Battery holder for the back of a wearable frame, 12 a year. Datum: the back plate's rear face, at the height of the battery's middle.

- Battery: 150 wide, 44 high, 50 mm deep, 760 g, with a soft wrapping. Its leads leave at the top, 44 mm from the plate.
- The plate is covered by a 0.5 mm metal sheet. It has two M4 threads, 35 mm to each side and 32 mm above the datum.
- A circuit board starts 46 mm above the datum.
- A foam pad in the outer cover presses the battery toward the plate, so the holder need only locate it.
- Jolts of up to 5 g: 37 N in any direction along the plate.
- The battery must lift out without tools once the cover is off.

The pad holds the battery in, so the tray only has to keep it from sliding. An open box does that. Its walls reach 26 mm from the plate and cover 23 of the battery's 50 mm. The rest stands free to be gripped, and the leads pass over the top wall.

The floor is closed and 2.5 mm thick, which keeps the soft wrapping off the metal. The walls are 2 mm, with 0.3 mm of play round the battery. A jolt of 37 N spreads along a whole wall.

Both screws sit above the battery, in two tabs that end 39 mm up, clear of the circuit board. The tabs are 4.5 mm thick, as they carry all the load.

PETG insulates, and at 12 a year printing needs no tool. With its floor on the bed the tray prints without supports.

The part in build123d (millimetres):

```python
"""Battery tray. y = 0 is the plate's rear face, and y points away from it; the battery's middle is at x = 0, z = 1112."""

from collections import namedtuple
from build123d import *

Y = Vector(0, 1, 0)
Z = Vector(0, 0, 1)
CENTRE = (0, 0)
CUT = Mode.SUBTRACT
Fixing = namedtuple("Fixing", "head d length spots way grip end")
WALL, PLAY = 3, 0.3
CLEARANCE = {2.2: 2.6, 2.5: 2.9, 3: 3.4, 4: 4.5, 5: 5.5}
BACK_Y = 133
BACK_THICK = 3
PACK_Y = BACK_Y + BACK_THICK
PACK_FOOT = 5
PACK_SHIELD = 0.5
BATTERY, BATTERY_Z = (150, 50, 44), 1112
TRAY_FIX = Fixing("Button", 4, 8, [(x, PACK_Y + PACK_FOOT, BATTERY_Z + 32) for x in (-35, 35)], -Y, PACK_FOOT, "lock")
PLANES = {"x": Location(Plane.YZ), "y": Location(Plane.XZ), "z": Location()}


def outline(corners):
    """A face from corners (u, v) or (u, v, radius)."""
    with BuildSketch() as sketch:
        Polygon(*[c[:2] for c in corners], align=None)
        for u, v, radius in (c for c in corners if len(c) > 2 and c[2]):
            fillet(sketch.vertices().sort_by_distance((u, v, 0))[0], radius)
    return sketch.face()


def rect(u0, u1, v0, v1, radius=0):
    return outline([(u0, v0, radius), (u1, v0, radius), (u1, v1, radius), (u0, v1, radius)])


def disc(d, at=CENTRE):
    return Face(Wire.make_circle(d / 2, Plane((*at, 0))))


def pad(axis, face, start, end, mode=Mode.ADD, bevel=(0, 0)):
    """Extrudes a sketch along x (drawn in y, z), y (in x, z), z (in x, y) or a frame's z. bevel: chamfers at start and end."""
    place = PLANES[axis] if isinstance(axis, str) else axis
    if isinstance(axis, str) and axis == "y":
        start, end, bevel = -end, -start, bevel[::-1]
    solids = []
    for one in face if isinstance(face, list) else [face]:
        solid = extrude(Pos(0, 0, start) * one, end - start, dir=Z, mode=Mode.PRIVATE).solid()
        for size, side in zip(bevel, (0, -1)):
            if size:
                solid = solid.chamfer(size, None, solid.faces().sort_by(Axis.Z)[side].outer_wire().edges())
        solids.append(place * solid)
    add(solids, mode=mode)


def cut(axis, face, start, end):
    pad(axis, face, start, end, CUT)


def bore(axis, spots, d, start, end):
    cut(axis, [disc(d, spot) for spot in (spots if isinstance(spots, list) else [spots])], start, end)


def across_back(spots):
    return [(x, z) for x, _, z in spots]


half, high = BATTERY[0] / 2 + PLAY, BATTERY[2] / 2 + PLAY
with BuildPart() as part:
    pad("y", rect(-half - 2, half + 2, BATTERY_Z - high - 2, BATTERY_Z + high + 2, 3), PACK_SHIELD, 26)
    pad("y", [rect(x - 8, x + 8, BATTERY_Z, z + 7, 3) for x, z in across_back(TRAY_FIX.spots)], PACK_SHIELD, TRAY_FIX.grip)
    cut("y", rect(-half, half, BATTERY_Z - high, BATTERY_Z + high), WALL, 26)
    bore("y", across_back(TRAY_FIX.spots), CLEARANCE[TRAY_FIX.d], 0, TRAY_FIX.grip)

result = part.part
```
